- Removable top of the low front half of a mobile robot's base, over its battery and computer.
- Datum: centre of the base, on the steel frame's top; x rearward, y sideways.
- It closes the base out to x = -400 and y = ±260, with 70 mm corners, level with the side covers. The rear deck starts at x = 74.
- M5 threads in the frame, on both sides: (-372, 170), (-229, 240), (-210, 205), (0, 205), (58, 240).
- The frame's largest opening is 265 mm along x and 344 across.
- A lifting fork comes down to 29 mm above the frame, so nothing may catch on it or on a tote.
- Somebody will stand on it: 1,000 N on one foot.
- Yearly need: 40.

A foot in the middle of the battery opening sets the thickness. Taken as a strip 265 mm long and as wide, 1,000 N gives 66,250 N mm. In 5 mm sheet that is 60 MPa; in 3 mm it would be 167, close to where 5052-H32 yields. So the deck is 5 mm, and it leaves 24 mm under the lowered fork.

It is a flat laser-cut sheet with no folds, since the frame carries its edges. Aluminium keeps it at about 3 kg, which one person lifts off to reach the battery.

Ten M5 screws hold it. Their holes are countersunk 2.85 mm deep, so the heads lie flush and nothing catches. The rear edge stops 0.3 mm short of the rear deck. Powder coat finishes it.

CAD program (FreeCAD, mm):

```python
"""Front deck."""

import FreeCAD as App
import Part
from FreeCAD import Vector

BASE_L, BASE_W, BASE_R = 800, 520, 70
DECK_T = 5
SEAM = 0.3
DECK_SCREWS = [(-372, 170), (-229, 240), (-210, 205), (0, 205), (58, 240)]
CAB_X = 74
CLEAR = {3: 3.4, 4: 4.5, 5: 5.5, 6: 6.6, 8: 9}
FLAT_HEAD = {4: (8.96, 2.5), 5: (11.2, 3), 8: (17.92, 5)}
DOWN = Vector(0, 0, -1)
SIDES = (-1, 1)


def both(points):
    """Each point on the left and on the right."""
    return [(x, s * y) for x, y in points for s in SIDES]


def at_z(points, z):
    return [Vector(x, y, z) for x, y in points]


def drill(shape, points, way, d, depth):
    return shape.cut([Part.makeCylinder(d / 2, depth, p, way) for p in points])


def countersink(shape, points, way, d, depth):
    """A clearance hole for an ISO 10642 screw."""
    shape = drill(shape, points, way, CLEAR[d], depth)
    head = FLAT_HEAD[d][0]
    return shape.cut([Part.makeCone(head / 2, CLEAR[d] / 2, (head - CLEAR[d]) / 2, p, way) for p in points])


def deck():
    box = Part.makeBox(BASE_L / 2 + CAB_X - SEAM, BASE_W, DECK_T, Vector(-BASE_L / 2, -BASE_W / 2, 0))
    corners = [
        e for e in box.Edges
        if abs(e.CenterOfMass.x + BASE_L / 2) < 0.001 and abs(e.CenterOfMass.z - DECK_T / 2) < 0.001
    ]
    return box.makeFillet(BASE_R, corners)


result = countersink(deck(), at_z(both(DECK_SCREWS), DECK_T), DOWN, 5, DECK_T)
Part.show(result)
```
